A compressor capsule with a steel shell 110 mm in diameter needs more surface to give heat to a horizontal draught from the cooler beside it. The fins go on from above and stand on the shell's seam, over which the shell is straight for 118 mm. Measured from the capsule's axis, the nearest neighbours are 78 mm away and a 6.35 mm pipe rises at x = 76, y = 66 mm, while the capsule shakes by about 1 mm on its rubber mounts and its shell warms by some 60 K; 300 sets a year.

Fourteen flat plates lie across the axis, so the horizontal draught runs between them. Each is 146 mm square, and together they give about 0.31 m², against 0.036 m² of bare shell over the same height.

They are stamped from 0.5 mm 1050 aluminium, with a collar drawn round the bore. The collars set the 8 mm pitch and carry heat from the shell into the plates. Two flanges, 16 mm wide, lock the plates together and leave the rest of the sides open to the air.

A press fit would loosen when hot, because over 60 K the aluminium outgrows the steel by 110 × 11·10⁻⁶ × 60 = 0.07 mm. The bore is therefore 110.4 mm. The stack slides on and is bedded in heat-conducting silicone, which follows that growth.

The flat sides stay 5 mm from the nearest neighbour, enough for the shaking. The corners have a 30 mm radius and pass the rising pipe by 7 mm; square ones would touch it.

The model, in CadQuery:

```python
"""Shell fins."""

import cadquery as cq

CAPSULE_D = 110
JACKET = 146
JACKET_R = 30
JACKET_T = 0.5
JACKET_PITCH = 8
JACKET_COUNT = 14
JACKET_LOCK = 16
JACKET_BORE = CAPSULE_D + 0.4                 # slid down to the shell's seam, and bedded in heat-conducting silicone, which follows its growth


def fin_stack(size, radius, t, pitch, count, d):
    """Plates whose collars reach from each to the next."""
    height = (count - 1) * pitch + t
    plates = (
        cq.Workplane("XY")
        .pushPoints([(0, 0, k * pitch) for k in range(count)])
        .box(*size, t, centered=(True, True, False))
        .edges("|Z")
        .fillet(radius)
    )
    collar = cq.Workplane("XY").circle(d / 2 + t).extrude(height)
    bore = cq.Workplane("XY").circle(d / 2).extrude(height)
    return plates.union(collar).cut(bore)


fins = fin_stack((JACKET, JACKET), JACKET_R, JACKET_T, JACKET_PITCH, JACKET_COUNT, JACKET_BORE)

# flanges that lock the plates together
flanges = (
    cq.Workplane("XY")
    .rarray(JACKET - JACKET_T, 1, 2, 1)
    .rect(JACKET_T, JACKET_LOCK)
    .extrude((JACKET_COUNT - 1) * JACKET_PITCH)
)

result = fins.union(flanges)
```
